A robot shows its state by a band of light just above the tool. The band also has to keep dust and splashes out of the joint between two metal parts.

Datum: the upper metal face at z = 0, tool toward −z.

- The gap round the joint is 4.5 mm high when the parts are screwed together, metal to metal.
- Inner seat: Ø73.9. The tool flange below is Ø78 outside, and the band should be flush with it.
- Eight lights shine outward through 6 mm slots in the seat, one every 45°. The band must look lit from every side, without bright dots.
- IP54, 5 to 40 °C, no load but its own clamping.
- 500 a year.

One piece can do both jobs if it is soft and milky. Opal silicone softens the light and seals when pressed. A hard acrylic ring would need two extra O-rings in a gap of 4.5 mm.

The silicone cannot hide the eight slots, though. They have 23 mm of metal between them and lie right behind a wall of 2 mm, so they show as eight bright patches with dim stretches between. The designer of the upper metal part, which carries the seat, is therefore asked to replace them by a groove round the seat, 3 mm high and 6 mm deep, which passes behind the M3 tool screws. On its floor goes a flexible strip of lights no more than 3 mm apart. One slot stays, for the strip's leads. The groove also takes 3 of the 4.5 mm of metal that hold the 3 mm tool dowel, so the dowel's hole must go 4 mm deeper, for a dowel 12 mm long instead of 8, and the strip begins and ends beside it. Between the groove and the tool flange's bore of Ø58, whose edge is broken by 0.3 mm, a solid ring 1.6 mm wide still takes the clamping: eight M3 screws at 2 kN each press on its 300 mm² with about 53 MPa, and the aluminium yields at 240 MPa. The screws stand 0.5 mm behind the band and will still draw eight thin shadows on it; a lit sample must show that they are faint enough. Until the seat has its groove and strip, the band misses the even light that the brief asks for.

The section follows from the seat and the squeeze: Ø74 inside, Ø77.4 outside, a wall of 1.7 mm. The ring is cut 5.4 mm long, and the metal faces close it to 4.5 mm. That squeeze of 0.9 mm, or 17%, takes up the tolerance of a sawn length and still presses on both faces. Silicone keeps its volume, so the squeeze also thickens the wall to 2 mm, and the band ends flush with the flange. A tube of Ø78 would thicken from 2 to 2.4 mm and stand 0.3 mm proud all round.

A plain ring can be cut from extruded tube. At 500 a year that avoids a mould.

CAD program (build123d, mm):

```python
"""Light ring, drawn unsqueezed, so it reaches 0.45 mm into each metal face. The upper metal face is at z = -7.5 here; the tool lies toward -z."""

import math
from build123d import *

STEP_L = 7.5
LIGHT_L = 4.5
BAND_D = 77.4  # before the squeeze, which thickens the wall until the band is flush with the flange's 78
LIGHT_BORE = 74
LIGHT_SQUEEZE = 0.9


def corners(profile):
    """(diameter, z), (diameter, z, chamfer) or (diameter, z, "R", radius) round a section, as (radius, z, radius of the arc that ends there)."""
    points, cut = [Vector(p[0] / 2, p[1]) for p in profile], []
    for k, (p, given) in enumerate(zip(points, profile)):
        back, on = [(q - p).normalized() for q in (points[k - 1], points[(k + 1) % len(points)])]
        arc = math.copysign(given[-1], on.cross(back).Z) if len(given) == 4 else 0
        cut += [(p + back * given[-1], 0), (p + on * given[-1], arc)] if len(given) > 2 else [(p, 0)]
    return [(p.X, p.Y, arc) for p, arc in cut]


def outline(points, plane):
    """A closed sketch through points; a third value is the radius of the arc that ends there, positive if it turns left."""
    with BuildSketch(plane) as sketch:
        with BuildLine():
            for a, b in zip([points[-1], *points], points):
                if any(b[2:]):
                    RadiusArc(a[:2], b[:2], -b[2])
                elif math.dist(a[:2], b[:2]) > 1e-6:
                    Line(a[:2], b[:2])
        make_face()
    return sketch.sketch


def section(profile, place=Location()):
    """The half section of a round piece, to be revolved about the z of that place."""
    return outline(corners(profile), Plane(place * Plane.XZ.location))


def sleeve(bore, d, start, end, edge=None):
    """The section of a plain ring."""
    more = (edge,) if edge else ()
    return [(bore, start, *more), (d, start, *more), (d, end, *more), (bore, end, *more)]


def drill(*patterns):
    """Cuts the holes into the piece that is being built."""
    for holes in patterns:
        tool = Solid.revolve(section(holes.profile()).face(), 360, Axis.Z)
        add([place * tool for place in holes.places], mode=Mode.SUBTRACT)


def turned(profile, *holes):
    """A revolved piece with its holes."""
    with BuildPart() as piece:
        revolve(section(profile))
        drill(*holes)
    return piece.part


TOOL_SEAT = -STEP_L - LIGHT_L
LIGHT_SPAN = (TOOL_SEAT - LIGHT_SQUEEZE / 2, LIGHT_SQUEEZE / 2 - STEP_L)

result = turned(sleeve(LIGHT_BORE, BAND_D, *LIGHT_SPAN))
```
